- Forms two adjoining sides of a square air-filter housing on a cabinet's roof. An L-shaped piece forms the other two; they meet at two opposite corners and must be airtight there.
- Datum: the housing's middle, on the roof plate.
- The roof cover surrounds the housing at height 93, with an opening 577 mm square.
- The filter, 520 square and 75 high, stands on the roof plate and is changed from above.
- Two M5 screws, at ±150 along one side and 272.5 from the middle, come down through filter clamps into the roof plate. They should hold the housing too.
- The lid, 575 square, lies at height 326.5. It has a screw for 4.2 mm tapping thread at the middle of each side, 272.5 out. With its blower it weighs about 4 kg.
- Fitters lift the housing onto a roof 1.8 m up.
- Clean room; 60 a year.

A closed box with ledges turned inward can't be folded from one sheet. An L with one upright fold can, and two of them need only two welded corners instead of four. One leg starts a sheet's thickness short, so that the other piece's end laps it there.

These joints must be airtight, so the short leg's ledges run flush with its end, and the weld closes the whole height. Ledges that started 3 mm inside the end would leave a notch 3 mm wide and 3.75 mm high open at the top and foot of each joint. The second joint is closed by the other piece's short leg, so I ask that piece's designer to lengthen its ledges by 3 mm too, flush with the leg's end. The 1.5 mm relief slots in the lapping leg, 25 mm from the joint, are filled with weld too.

The folded corner would leak as well. At its top and foot the relief leaves a notch 3.75 mm high and about 7 mm long round the bend, and another 1.5 mm slot 25 mm from the corner. These are welded shut over a copper backing bar and ground flush, so that lid and roof plate still lie flat.

The sides are 575 mm long, which leaves 1 mm to the roof cover all round. Ledges 25 mm wide run along top and bottom. They leave 525 mm clear, so the 520 mm filter passes down between them and stands on the roof plate.

The lower ledge has two 5.5 mm holes, and the clamps' screws hold filter and housing together. The upper one has a 3.3 mm hole in the middle of each side for the lid's tapping screws.

I use 1.5 mm 5052 aluminium, which folds and welds well. The piece weighs about 1.7 kg and the welded housing 3.4 kg; steel would make the housing 10 kg, to be lifted above head height. Powder coating follows the welding.

The part in FreeCAD (millimetres):

```python
"""Filter unit wall. Two sides of the housing, with a ledge above and below, about the housing's middle. Two halves are welded at opposite corners."""

import math

import FreeCAD as App
import Part
from FreeCAD import Vector


def grid(dx, dy, about=(0, 0)):
    """The corners of a rectangle dx by dy; two points if one of the sizes is 0."""
    return sorted({(about[0] + i * dx / 2, about[1] + j * dy / 2) for i in (-1, 1) for j in (-1, 1)})


CLEAR = {2.5: 2.9, 3: 3.4, 4: 4.5, 5: 5.5, 6: 6.6, 8: 9}
TAPPING_PILOT = 3.3
FRAME_Z, FRAME_HEIGHT = 110, 1700
FRAME_TOP = FRAME_Z + FRAME_HEIGHT
SHEET = 1.5
ROOF_T = 5
FASCIA_Z = FRAME_TOP + ROOF_T
FILTER_UNIT = 575
FILTER_UNIT_TOP = 2143
FILTER_LEDGE = 25
FILTER_WALL = FILTER_UNIT_TOP - SHEET - FASCIA_Z
FILTER_SCREW = FILTER_UNIT / 2 - 15
FILTER_CLAMP_PITCH = 300


def across(axis, u, v, w):
    """The point at w along axis; u and v are the other two coordinates, in x, y, z order."""
    return {"X": Vector(w, u, v), "Y": Vector(u, w, v), "Z": Vector(u, v, w)}[axis]


def holes(d, span, at):
    return [Part.makeCylinder(d / 2, span[1] - span[0], Vector(x, y, span[0])) for x, y in at]


def block(x, y, z):
    return Part.makeBox(x[1] - x[0], y[1] - y[0], z[1] - z[0], Vector(x[0], y[0], z[0]))


def rounded_outline(corners):
    """A closed face through corners (point, radius); radius 0 leaves the corner sharp."""
    arcs, ends = [], []
    for i, (point, radius) in enumerate(corners):
        if not radius:
            arcs.append(None)
            ends.append((point, point))
            continue
        back = (corners[i - 1][0] - point).normalize()
        ahead = (corners[(i + 1) % len(corners)][0] - point).normalize()
        angle = back.getAngle(ahead) / 2
        start = point + back * (radius / math.tan(angle))
        end = point + ahead * (radius / math.tan(angle))
        middle = point + (back + ahead).normalize() * (radius / math.sin(angle) - radius)
        arcs.append(Part.Arc(start, middle, end).toShape())
        ends.append((start, end))
    edges = []
    for i, arc in enumerate(arcs):
        if arc:
            edges.append(arc)
        edges.append(Part.LineSegment(ends[i][1], ends[(i + 1) % len(ends)][0]).toShape())
    return Part.Face(Part.Wire(edges))


def prism(corners, span, axis):
    outline = rounded_outline([(across(axis, u, v, span[0]), radius) for u, v, radius in corners])
    return outline.extrude(across(axis, 0, 0, span[1] - span[0]))


def folded(path, t, span, axis):
    """Sheet bent along path, which is one of its faces; the metal lies to the left of it. The inside radius is t."""
    radius = t
    points = [Vector(u, v, 0) for u, v in path]
    ways = [(b - a).normalize() for a, b in zip(points, points[1:])]
    near, far = [], []
    for point, before, after in zip(points, ways[:1] + ways, ways + ways[-1:]):
        turn = before.cross(after).z
        other = point + Vector(0, 0, 1).cross(before + after) * (t / (1 + before.dot(after)))
        bend = (0, 0) if abs(turn) < 1e-6 else (radius + t, radius) if turn > 0 else (radius, radius + t)
        near.append((point.x, point.y, bend[0]))
        far.append((other.x, other.y, bend[1]))
    return prism(near + far[::-1], span, axis)


half, inner, bend = FILTER_UNIT / 2, FILTER_UNIT / 2 - FILTER_LEDGE, 2.5 * SHEET
ledges, screws = (3 * SHEET - half, inner - SHEET), [(0, -FILTER_SCREW), (FILTER_SCREW, 0)]

part = folded([(SHEET - half, -half), (half, -half), (half, half)], SHEET, (bend, FILTER_WALL - bend), "Z")
# The relief notches and slots that stay open here are filled with weld.
part = part.multiFuse([
    block((inner, half - bend), (-half, SHEET - half), (0, FILTER_WALL)),
    block((half - SHEET, half), (inner, half), (0, FILTER_WALL)),
    folded([(-inner, FILTER_WALL), (-half, FILTER_WALL), (-half, 0), (-inner, 0)], SHEET, (SHEET - half, ledges[1]), "X"),  # flush with the leg's end, for an airtight joint
    folded([(inner, 0), (half, 0), (half, FILTER_WALL), (inner, FILTER_WALL)], SHEET, ledges, "Y"),
]).removeSplitter()
part = part.cut(
    holes(CLEAR[5], (0, SHEET), grid(FILTER_CLAMP_PITCH, 0, screws[0]))
    + holes(TAPPING_PILOT, (FILTER_WALL - SHEET, FILTER_WALL), screws)
)

result = part
Part.show(result)
```
